The tall acrylic panes of our dry cabinet slide loosely into grooves in an aluminium frame. I want a strip that is pushed in afterwards from inside, by hand, and presses the pane against the groove's outer lip. It must keep moist air out and stay put by itself.

The groove is 10 mm deep. Between pane and inner lip there is 2.5 mm. Over the last 1.2 mm at the mouth, a nib on the lip cuts this to 2.0 mm. The pane is 1,026 mm high, and the groove floors above and below it are 1,030 mm apart. Strips along the top and bottom edges butt against this one, level with the lip's edge, and the butts are bonded airtight.

The pane shifts by about a millimetre as it warms. Expect -20 to 70 °C and wiping with water and mild detergent. Each cabinet takes eight, so 4,800 a year.

One constant section, needed by the kilometre, is a job for extrusion; the strip is then cut square from the coil at 1,026 mm, the height of the pane. EPDM stays elastic over this temperature range and stands water and detergent. Soft PVC could pass plasticiser into the acrylic and craze it.

The strip is 8 mm deep, which leaves 2 mm to the groove's floor when its edge is level with the lip. Its nose tapers to 1.4 mm and so enters the 2.0 mm mouth easily. The body is 2.4 mm thick in a 2.5 mm gap: it has to be squashed only while it passes the nib, and then lies free.

The sealing is left to a bead 1.2 mm wide at the inner edge. It is 2.6 mm thick and is squeezed to 2.0 mm, or by 23%. A step beside it, 0.5 mm deep, hooks behind the nib and keeps the strip from working out as the pane moves.

The part in CadQuery (millimetres):

```python
"""Long seal."""

import cadquery as cq

HEIGHT = 1080
TUBE = 25
LIP = 10
DIE_R = 0.5
NIB, NIB_L = 0.5, 1.2  # on the inner lip
LONG = HEIGHT - 2 * TUBE
PANEL_ROOM = 2
SEAL_W, SEAL_T, SEAL_NOSE, SEAL_LEAD, SEAL_BEAD = 8, 2.4, 1.4, 2.5, 3.1  # it clicks behind the nib, which squeezes its bead by 23%
SEAL_SECTION = [(LIP - x, y, r) for x, y, r in (
    (SEAL_W, (SEAL_T - SEAL_NOSE) / 2, DIE_R), (SEAL_W - SEAL_LEAD, 0, 0), (NIB_L, 0, 0), (NIB_L, NIB, 0), (0, NIB, 0), (0, SEAL_BEAD, DIE_R),
    (NIB_L, SEAL_BEAD, DIE_R), (NIB_L, SEAL_T, 0), (SEAL_W - SEAL_LEAD, SEAL_T, 0), (SEAL_W, (SEAL_T + SEAL_NOSE) / 2, DIE_R))]
SEAL_LONG = LONG - 2 * PANEL_ROOM

piece = (
    cq.Workplane("XY")
    .workplane(offset=-SEAL_LONG / 2)
    .polyline([(x, y) for x, y, _ in SEAL_SECTION])
    .close()
    .extrude(SEAL_LONG)
)
for x, y, radius in SEAL_SECTION:
    if radius:
        piece = piece.edges(cq.selectors.NearestToPointSelector((x, y, 0))).fillet(radius)

result = piece
```
